We need the bracket that ties the front right of a serving robot's shell to its frame. Measure from the robot's vertical axis and the floor, x to the right, y to the rear.

- A 20 mm square upright stands on the bracket at x = 210, y = −90, z = 29. Its core is tapped M5 from below.
- The shell comes down from above. Its inner face has a radius of 246.8 mm. One M5 screw enters radially through it, midway between front and right, at z = 42. Nobody can reach behind it.
- A rocking plate at the bracket's level sweeps out to radius 202; beyond that radius it stays behind y = −78 or within x = 84.
- Nothing may hang lower than 20 mm above the floor.

A 70 N bump on the shell is shared by four such screws, so take 20 N in any direction. Dry rooms, mopped floors. Ten a year.

The bracket has to bridge some 80 mm from the upright to the screw, inside a narrow ring. I cut it from 4 mm 5052 and bend up one tab, so it needs no weld; powder coating covers it against mop water.

The flat part is a ring segment from radius 205 to 244, ending at y = −80. That leaves 3 mm and 2 mm to the rocking plate. With 20 N at 80 mm, its 39 × 4 mm section sees 1.6 N m / 104 mm³ = 15 MPa.

The tab is 20 mm wide. Its outer face lies at 246.3 mm, half a millimetre inside the shell, so the shell slides down past it. The tab's top corners are cut off by 5 mm, but that alone doesn't lead the shell on: a shell that comes down more than half a millimetre off centre would land on a square outer edge. So that edge has a 2 mm bevel, which takes a shell up to 2.4 mm off centre. It runs on down both cut corners, because the round shell comes within 0.3 mm of the flat tab at its sides. The tabs at the other three screws need the same 2 mm bevel, and I ask their designers for it. A 6.4 mm hole at z = 42 takes a clinched M5 nut, since no spanner gets behind. Slots beside the tab's root keep the bend from tearing the flat.

CAD program (CadQuery, mm):

```python
"""Right skirt foot. The origin lies on the robot's vertical axis, 25 mm above the floor, level with the underside of the flat."""

import math
import cadquery as cq

CLEAR = {2.5: 2.9, 3: 3.4, 4: 4.5, 5: 5.5}  # clearance holes, ISO 273 medium
CLINCH_HOLE = 6.4
DRUM_R, SKIN, BOND = 250, 1.5, 0.2
SKIRT_Z = 25
BAND_R = DRUM_R - SKIN - BOND
SKIRT_SCREW_Z = 42
SKIRT_ANGLES = (45, 135, 225, 315)
BAR = 20
FRAME_X, FRAME_Y = 210, 90
BASE_R, BASE_T, BASE_BEND, BASE_FILLET = 244, 4, 5, 4
BASE_EDGE = FRAME_Y - BAR / 2
FOOT_R, FOOT_START = 205, 37  # inner radius, and the angle from the front at which it begins
TAB_R, TAB_W, TAB_TOP, TAB_RELIEF, TAB_NOSE, TAB_BEVEL = BAND_R - SKIN - 0.5, 20, 53, 4, 5, 2

TAB_ROOT = TAB_R - BASE_T - BASE_BEND
FRONT_TAB = SKIRT_ANGLES[0]


def tab_rooms(angles):
    """What a plate loses round its tabs: room for each, with a relief on either side."""
    reliefs = [(0, side * (TAB_W + TAB_RELIEF) / 2) for side in (-1, 1)]
    room = (
        cq.Workplane("XY", origin=(TAB_ROOT, 0, 0))
        .rect(BASE_R - TAB_ROOT + BASE_T, TAB_W + 2 * TAB_RELIEF, centered=(False, True))
        .extrude(BASE_T)
        .pushPoints(reliefs)
        .slot2D(2 * TAB_RELIEF, TAB_RELIEF)
        .extrude(BASE_T)
    )
    rooms = cq.Workplane("XY")
    for a in angles:
        rooms = rooms.add(room.rotate((0, 0, 0), (0, 0, 1), a - 90))
    return rooms


def foot_flat(side):
    """The flat part of a skirt foot, without its tab."""
    start = math.radians(FOOT_START)
    sector = (
        cq.Workplane("XY")
        .polyline([
            (side * BASE_EDGE * math.tan(start), -BASE_EDGE),
            (side * 2 * DRUM_R * math.sin(start), -2 * DRUM_R * math.cos(start)),
            (side * 2 * DRUM_R, -BASE_EDGE),
        ])
        .close()
        .extrude(BASE_T)
    )
    return (
        cq.Workplane("XY")
        .circle(BASE_R)
        .circle(FOOT_R)
        .extrude(BASE_T)
        .intersect(sector)
        .edges("|Z")
        .fillet(BASE_FILLET)
        .cut(tab_rooms([side * FRONT_TAB]))
        .moveTo(side * FRAME_X, -FRAME_Y)
        .circle(CLEAR[5] / 2)
        .cutBlind(BASE_T)
    )


flat = foot_flat(1)
angles = [FRONT_TAB]

tab = (
    cq.Workplane("XZ")
    .moveTo(TAB_ROOT - BASE_T, 0)
    .lineTo(TAB_ROOT, 0)
    .tangentArcPoint((TAB_R, BASE_T + BASE_BEND), relative=False)
    .lineTo(TAB_R, TAB_TOP - SKIRT_Z)
    .lineTo(TAB_R - BASE_T, TAB_TOP - SKIRT_Z)
    .lineTo(TAB_R - BASE_T, BASE_T + BASE_BEND)
    .tangentArcPoint((TAB_ROOT, BASE_T), relative=False)
    .lineTo(TAB_ROOT - BASE_T, BASE_T)
    .close()
    .extrude(TAB_W / 2, both=True)
)
tab = tab.faces(">Z").edges("|X").chamfer(TAB_NOSE)  # cuts off the top corners
tab = tab.faces(">X").edges(">>Z[-1] or >>Z[-2]").chamfer(TAB_BEVEL)  # the outer edge, over the top and both cut corners: leads the shell on
tab = tab.cut(
    cq.Workplane("YZ", origin=(TAB_R, 0, SKIRT_SCREW_Z - SKIRT_Z))
    .circle(CLINCH_HOLE / 2)
    .extrude(-2 * BASE_T)
)

plate = flat
for a in angles:
    plate = plate.union(tab.rotate((0, 0, 0), (0, 0, 1), a - 90))

result = plate
```
